This core carries the field of a four-pole alternator and turns at 1,800 rpm in a stator 280 mm long with a 250 mm bore, 1.5 mm clear all round. It is shrunk on an 80.05 mm shaft seat, with a key 22 x 14 x 180 mm, which stands 5.6 mm out of the seat, for 577 N m and, briefly in a fault, ten times that; each pole bears a coil 24.5 mm wide and 50 mm high in 0.5 mm liners, bevelled at 45° from 68 mm off the axis down to 3 mm at its foot, clear of the next coils. It weighs 5.3 kg and pulls outward with 5.3 x 0.075 x 188.5² = 14.1 kN. Between the coils, wedges hook 4.5 mm under the tips of the shoes and hold the coils' sides. From the axis, each pole also takes four 7.94 mm copper bars at 115 mm radius, 7° and 21° to either side of its middle, and two 9.53 mm rods for the coil's ends, 104.8 mm out and 27 mm to either side; 400 cores are needed a year.

Poles, shoes and centre are one stamping, so no joint has to hold the coils' 14.1 kN. The stator's slots make the flux ripple at the pole faces, and thin sheets keep the eddy currents small. With 0.5 mm M400-50A a core takes some 560 sheets. That is 224,000 a year, enough to pay for a die.

The core is 247 mm across, which leaves the 1.5 mm gap. Each pole is 80 mm wide and its shoe 140 mm. The shoe thus overhangs by 30 mm and covers the coil's 24.5 mm and its liner; the last 5 mm hold the wedges. From the 92 mm square centre to the shoe there are 51 mm, just right for the coil and two liners.

The keyway lies under a pole, where there is most steel behind it. In a fault the key presses with 5,770 / 0.04 = 144 kN on 158 x 5.6 mm, or 163 MPa. The holes for bars and rods are 0.15 mm over size, so that these slide through the whole stack. The bore is ground for the shrink fit.

The model, in OpenSCAD:

```openscad
// Rotor core.

$fn = 96;

CORE_BORE = 80;
CORE_X = [295, 575];
STATOR_BORE = 250;
AIR_GAP = 1.5;
POLES = 4;
POLE_W = 80;
POLE_ROOT = 46;
SHOE_W = 140;
SHOE_SEAT = 97;
POLE_CAP_TOP = 100;
SUPPORT_ROD_D = 9.525;
SUPPORT_ROD_PITCH = 54;
DAMPER_D = 7.938;
DAMPER_R = 115;
DAMPER_ANGLES = [-21, -7, 7, 21];
CORE_KEY = [22, 14];  // DIN 6885 A: width, height

keyway_top = CORE_BORE / 2 + 0.4 * CORE_KEY[1] + 0.3;


// Repeats a sketch round the origin.
module spokes(count) {
    for (k = [0 : count - 1])
        rotate(360 * k / count) children();
}

// A hub's bore with its keyway, toward +z: 0.3 deeper than the key stands out, and 0.5 deeper than DIN 6885 has it.
module keyed_bore() {
    circle(d = CORE_BORE, $fn = 180);
    translate([-CORE_KEY[0] / 2, 0]) square([CORE_KEY[0], keyway_top]);
}

module rotor_lamination(play) {
    r = STATOR_BORE / 2 - AIR_GAP;
    difference() {
        intersection() {
            union() {
                spokes(POLES) {
                    translate([0, -POLE_W / 2]) square([r, POLE_W]);
                    translate([SHOE_SEAT, -SHOE_W / 2]) square([r - SHOE_SEAT, SHOE_W]);
                }
                square(2 * POLE_ROOT, center = true);
            }
            circle(r, $fn = 360);
        }
        spokes(POLES) {
            // damper holes
            for (a = DAMPER_ANGLES)
                rotate(a) translate([DAMPER_R, 0]) circle(d = DAMPER_D + play);
            // support rods
            for (y = [-SUPPORT_ROD_PITCH / 2, SUPPORT_ROD_PITCH / 2])
                translate([y, POLE_CAP_TOP + SUPPORT_ROD_D / 2])
                    circle(d = SUPPORT_ROD_D + play);
        }
    }
}


translate([CORE_X[0], 0, 0])
    rotate([90, 0, 90])
        linear_extrude(height = CORE_X[1] - CORE_X[0])
            difference() {
                rotor_lamination(0.15);
                keyed_bore();
            }
```
